The front ring of a sewer camera holds its window and lights, and closes the camera block. Positions are from the view axis, sideways then up; depths are from the block's front face.

- Block: its face is a 74 mm circle cut to 54 wide, with M2.5 threads at (±15, ±30.5).
- Main window: 37 diameter, 4 thick, sealed on its edge by a 1.5 mm O-ring. Clear view 32.
- Six LEDs at (0, ±29) and (±18, ±19), each behind a 7 x 3 glass that is glued in from the front. Their board is 1.6 thick, runs 4 outside the hexagon of their centres and lies against the block.
- A steel ring, 41 across and 1.2 thick, backs the window, with M2 screws through its ears at (±8.5, ±21).

The head tilts between fork prongs at ±28 and past a bridge that allows 38 from the view axis. Water to 10 m pushes in, gas at up to 1.5 bar pushes out, and the front scrapes along walls. 150 a year.

Glass, lights and seals all need their seats in one piece, so the bezel is milled from 6061-T6 and anodised. It follows the block's outline, 74 round and 54 wide, which leaves 1 mm to prongs and bridge.

At 9 thick it holds the stack. A pocket 2.8 deep takes LED board and steel ring. The window's bore then runs on to a seat at 7.0, with 0.2 of float for the glass. The O-ring lies in a closed groove in that bore, so the glass's thickness doesn't change its squeeze.

The last 2 mm are a lip with a 32 mm opening. It carries the gas's push, 1,075 mm² × 0.15 MPa = 161 N, and the steel ring takes the water's.

The LED glasses are sunk by 0.3, out of the way of scrapes. The M2 threads for the ring are blind. The seal to the block runs round the pocket, inside the four M2.5 screws, so these need no seals. Their heads lie in notches that are open to the rim.

The model, in CadQuery:

```python
"""Camera bezel. z forward from the block."""

import math

import cadquery as cq

PITCH = {2: 0.4, 2.5: 0.45, 3: 0.5, 4: 0.7, 5: 0.8, 6: 1, 8: 1.25}  # ISO 261 coarse
GROOVE = {1: (1.6, 0.75), 1.5: (2.1, 1.15), 2: (2.7, 1.5)}  # width and depth for a cord, after ISO 3601-2
GLASS_GLAND, GLASS_FLOAT = 2 * GROOVE[1.5][1], 0.2  # a window is sealed on its ground edge, so that its thickness has no part in the squeeze
GLASS_T, GLASS_PLAY, GLASS_BEVEL = 4, 0.1, 1  # the bore guides the glass, and its bevel starts 0.3 smaller than the seated O-ring's bore
LEAD_IN = 0.4
BOARD_T = 1.6
BLOCK_HALF = 27
BARREL_D = 74
BEZEL_T = 9
CAMERA_LEDS = [(0, 29), (18, 19), (18, -19), (0, -29), (-18, -19), (-18, 19)]
BEZEL_SCREWS = [(x, z) for x in (-15, 15) for z in (-30.5, 30.5)]
WINDOW_D, APERTURE, LED_GLASS_D, LED_GLASS_SINK, BEZEL_SINK = 37, 32, 7, 3.3, 2.5
WINDOW_RING_T = 1.2
WINDOW_SCREWS = [(x, z) for x in (-8.5, 8.5) for z in (-21, 21)]
BEZEL_POCKET = BOARD_T + WINDOW_RING_T
WINDOW_SEAT = BEZEL_POCKET + GLASS_FLOAT + GLASS_T


def turn(*rows):
    """Revolves rows of (diameter, z) about z."""
    points = [(d / 2, z) for d, z in rows]
    return cq.Workplane("XZ").polyline(points).close().revolve(360, (0, 0, 0), (0, 1, 0))


def tap(d, depth):
    """A blind thread over its tapping hole."""
    core, deep = d - PITCH[d], depth + 1.6 * PITCH[d]
    return turn((0, 0), (d, 0), (d, depth), (core, depth), (core, deep), (0, deep + 0.3 * core))


def window_bore(d, depth):
    """Guides a glass to its seat at that depth, past the closed groove of its O-ring."""
    bore, gland, far = d + GLASS_PLAY, d + GLASS_GLAND, depth - GLASS_BEVEL
    near = far - GROOVE[1.5][0]
    return turn(
        (0, 0), (bore + 2 * LEAD_IN, 0), (bore, LEAD_IN), (bore, near), (gland, near),
        (gland, far), (bore, far), (bore, depth), (0, depth),
    )


def led_hexagon(margin):
    return cq.Workplane("XY").polyline(CAMERA_LEDS).close().offset2D(margin)


bezel = (
    cq.Workplane("XY")
    .circle(BARREL_D / 2)
    .extrude(BEZEL_T)
    .intersect(cq.Workplane("XY").rect(2 * BLOCK_HALF, BARREL_D + 2).extrude(BEZEL_T))
    .faces(">Z")
    .edges()
    .chamfer(1)
)

# the pocket for the board, and the seal groove around it
width, depth = GROOVE[1]
groove = led_hexagon(5.8 + width / 2).extrude(depth).cut(led_hexagon(5.8 - width / 2).extrude(depth))
bezel = bezel.cut(led_hexagon(4.2).extrude(BEZEL_POCKET)).cut(groove)

bezel = bezel.cut(window_bore(WINDOW_D, WINDOW_SEAT - BEZEL_POCKET).translate((0, 0, BEZEL_POCKET)))
for x, y in WINDOW_SCREWS:
    bezel = bezel.cut(tap(2, 4).translate((x, y, BEZEL_POCKET)))

bezel = (
    bezel.faces(">Z")
    .workplane(origin=(0, 0, BEZEL_T))
    .cskHole(APERTURE, APERTURE + 3, 90)
    .faces(">Z")
    .workplane(origin=(0, 0, BEZEL_T))
    .pushPoints(CAMERA_LEDS)
    .cboreHole(5.8, LED_GLASS_D + 0.1, LED_GLASS_SINK)
    .faces(">Z")
    .workplane(origin=(0, 0, BEZEL_T))
    .pushPoints(BEZEL_SCREWS)
    .hole(2.9)
)

# the screws' heads lie in notches that are open to the rim
for x, y in BEZEL_SCREWS:
    notch = (
        cq.Workplane("XY", origin=(1.1 * x, 1.1 * y, BEZEL_T))
        .slot2D(0.2 * math.hypot(x, y) + 5, 5, math.degrees(math.atan2(y, x)))
        .extrude(-BEZEL_SINK)
    )
    bezel = bezel.cut(notch)

result = bezel
```
